At each end of an arm's elbow hub a rubber shaft seal, 50 × 68 × 8 mm, keeps cement dust out of a taper roller bearing. The seal needs something to run on, because the pin through the hub measures only 39.98 mm. This piece sits on the pin, between the bearing's inner ring and the clamped stack outside the hub; the distance to fill is 13 mm, of which 11 mm lies inside the hub. It passes on the stack's clamping force and turns slowly with the pin, through 270° at most. It is pushed through the seal lip at assembly, inner end first. Two per arm make 600 a year.

The seal, pin and stack settle the main sizes: a 50 mm running surface, a 40.05 mm bore that slides over the pin, and 13 mm length. What remains is to protect the lip and carry the clamping force.

I turn it from C45 and grind it, since a rough surface would soon wear the lip. It stays unpainted. The inner end tapers from 50 to 46.5 mm over 4 mm, to spread the lip gradually. A 2 mm taper to 48 mm would be 1.5 mm too little: a relaxed lip can be narrower than 48 mm and be cut on the edge, and a 50 mm shaft seal wants a taper that starts at 46.5 mm or less. The lip runs at least 5 mm from this end, so it still sits on the full diameter. The outer end needs only a 0.5 mm chamfer.

The wall is about 5 mm thick. Even beside the taper, a flat ring from 41 to 46.5 mm diameter remains to press on the bearing's inner ring. Both ends of the bore are chamfered 0.5 mm to start easily on the pin.

The model, in CadQuery:

```python
"""Elbow sleeve."""

import cadquery as cq

RUNNING = 0.05  # play of a shaft in a bush
SLEW_BEARING, ELBOW_BEARING = (65, 100, 23, 17.5, 23), (40, 68, 19, 14.5, 19)  # ISO 355 32013 and 32008: bore, outside, width, cup's width, cone's width
HUB_SEALS, SEAL_ROOM = {SLEW_BEARING: (80, 10), ELBOW_BEARING: (50, 8)}, 11  # DIN 3760: bore, width
SLEEVE_PROUD = 2
SLEEVE_L = SEAL_ROOM + SLEEVE_PROUD
SPIGOT_FILLET = 3
LEAD_IN, LEAD_IN_L = 3.5, 4  # taper that spreads the lip of a 50 mm seal: taken off the diameter, length


def turned(outside, inside=()):
    """A round piece about z from its outer and inner profiles, each a list of (diameter, z) that runs upward."""
    inside = list(inside) or [(0, outside[0][1]), (0, outside[-1][1])]
    return (
        cq.Workplane("XZ")
        .polyline([(d / 2, z) for d, z in [*outside, *inside[::-1]]])
        .close()
        .revolve(360, (0, 0), (0, 1))
    )


def bore(d, length, edge=0.5, start=0):
    return [(d + 2 * edge, start), (d, start + edge), (d, start + length - edge), (d + 2 * edge, start + length)]


def sleeve_profiles(bearing):
    """The end that faces out of the hub lies on top. A larger sleeve, not built here, has a 3 mm bore chamfer at that end to clear a fillet on its shaft."""
    land, hole, edge = HUB_SEALS[bearing][0], bearing[0] + RUNNING, SPIGOT_FILLET if bearing == SLEW_BEARING else 0.5
    return [(land - LEAD_IN, 0), (land, LEAD_IN_L), (land, SLEEVE_L - 0.5), (land - 1, SLEEVE_L)], bore(hole, SLEEVE_L)[:2] + bore(hole, SLEEVE_L, edge)[2:]


result = turned(*sleeve_profiles(ELBOW_BEARING))
```
